- Base of the neck that carries a truck's operating console and sensor mast.
- Datum: the neck's centre on the frame's top plate; x along the truck, y across.
- Above: a rectangular steel tube, 80 (x) x 200 (y) mm with 3 mm walls, to be welded on.
- Below: the 10 mm top plate, with 9 mm holes at x ±20, y ±75, reachable only from underneath, and two 6 mm dowels at y ±85, 8 mm proud.
- Cables rise through an opening of 54 x 116 mm in the top plate.
- Load: someone leaning on the console's edge, 300 N down, 185 mm from the neck's centre.
- The console must come back to the same place after removal, for the navigation sensor's sake.
- 150 a year.

Leaning on the console gives 300 N × 0.185 m = 55 Nm. Over screw rows 40 mm apart that is about 690 N for each of two M8 screws.

Once the tube is on, nobody can reach a nut inside it, so the foot itself is tapped. Ten millimetres of S235 give M8 eight turns of thread. The plate is laser-cut, drilled and tapped in a jig, then welded and powder-coated.

Its outline is the tube's, 80 x 200 mm with 9 mm corners. The opening of 54 x 116 mm repeats the one below, so no edge stands in the cables' way. The dowels give the head its place again. The two plates are drilled in different jigs, but two round holes with play for that, 6.3 mm, would be too loose for the navigation sensor: from one fitting to the next the head could shift by 0.3 mm and turn by 0.2°, which is 35 mm at a distance of 10 m. So the hole at y -85 is reamed to 6.05 mm, and the one at y +85 is milled as a slot 6.05 mm wide and 7 mm long in y, which takes up the difference between the jigs. That leaves 0.05 mm and 0.03°, or 6 mm at 10 m. Both are countersunk underneath so that the heavy head finds them, and are plugged against the powder.

CAD program (build123d, mm):

```python
"""Neck foot, drawn where it stands in the truck: z = 0 is the floor, and the neck's centre on the top plate is at x = 159, y = 0, z = 907."""

import math
from build123d import *

Z = Vector(0, 0, 1)
SIDES = (-1, 1)
PLATE = 10
FRAME_TOP = 907
NECK_X, NECK_L, NECK_W, NECK_WALL = 159, 80, 200, 3


def tan(degrees):
    return math.tan(math.radians(degrees))


def level(z):
    """Sketch plane with x and y."""
    return Plane.XY.offset(z)


def facing(way, points):
    """Places whose z axis points that way: a screw's head looks along it."""
    return [Plane(point, z_dir=way).location for point in points]


def sunk(places, depth):
    return [place * Pos(0, 0, -depth) for place in places]


def corners(a, b, z):
    return [(i * a / 2, j * b / 2, z) for i in SIDES for j in SIDES]


def around(middle, size):
    return middle - size / 2, middle + size / 2


def outline(plane, points):
    """A closed sketch through corners (a, b) or (a, b, radius); a negative radius chamfers the corner."""
    at = [Vector(p[0], p[1]) for p in points]
    turns = []
    for k, point in enumerate(points):
        size = point[2] if len(point) > 2 else 0
        come, go = (at[k] - at[k - 1]).normalized(), (at[(k + 1) % len(at)] - at[k]).normalized()
        back = size * tan(come.get_angle(go) / 2) if size > 0 else -size
        turns.append((at[k] - come * back, at[k] + go * back, come, size))
    with BuildSketch(plane) as sketch:
        with BuildLine():
            for k, (start, stop, come, size) in enumerate(turns):
                if (start - turns[k - 1][1]).length > 1e-6:
                    Line(turns[k - 1][1], start)
                if size > 0:
                    TangentArc(start, stop, tangent=come)
                elif size < 0:
                    Line(start, stop)
        make_face()
    return sketch.sketch


def oblong(plane, a, b, radius=0):
    """A rectangle from a[0] to a[1] and from b[0] to b[1]."""
    return outline(plane, [(a[0], b[0], radius), (a[1], b[0], radius), (a[1], b[1], radius), (a[0], b[1], radius)])


CUT = Mode.SUBTRACT


def drill(places, d, depth, point=False):
    with Locations(*places):
        Cylinder(d / 2, depth, align=(Align.CENTER, Align.CENTER, Align.MAX), mode=CUT)
    if point:
        countersink(sunk(places, depth), d, 118)


def countersink(places, d, angle=90):
    with Locations(*places):
        Cone(0, d / 2, d / 2 / tan(angle / 2), align=(Align.CENTER, Align.CENTER, Align.MAX), mode=CUT)


NECK_SCREWS = facing(-Z, [(NECK_X + a, b, FRAME_TOP - PLATE) for a, b, _ in corners(40, 150, 0)])
NECK_DOWELS = facing(Z, [(NECK_X, s * 85, FRAME_TOP) for s in SIDES])
NECK_WAY = (around(NECK_X, 54), (-58, 58))  # cable way into the neck
DOWEL_FIT, DOWEL_SLOT, DOWEL_MOUTH = 6.05, 7, 7.5  # width of hole and slot, the slot's length in y, and their countersinks

with BuildPart() as foot:
    extrude(oblong(level(FRAME_TOP), around(NECK_X, NECK_L), around(0, NECK_W), 3 * NECK_WALL), PLATE, dir=Z)
    extrude(oblong(level(FRAME_TOP), *NECK_WAY, 12), PLATE, dir=Z, mode=CUT)
    drill(sunk(NECK_SCREWS, PLATE), 8, PLATE)
    dowels = facing(-Z, [p.position for p in NECK_DOWELS])
    drill(dowels[:1], DOWEL_FIT, PLATE)  # reamed; it gives the head its place
    extrude(oblong(level(FRAME_TOP), around(NECK_X, DOWEL_FIT), around(dowels[1].position.Y, DOWEL_SLOT), DOWEL_FIT / 2), PLATE, dir=Z, mode=CUT)  # keeps it from turning, and takes up the difference between the jigs
    countersink(dowels, DOWEL_MOUTH)

result = foot.part
```
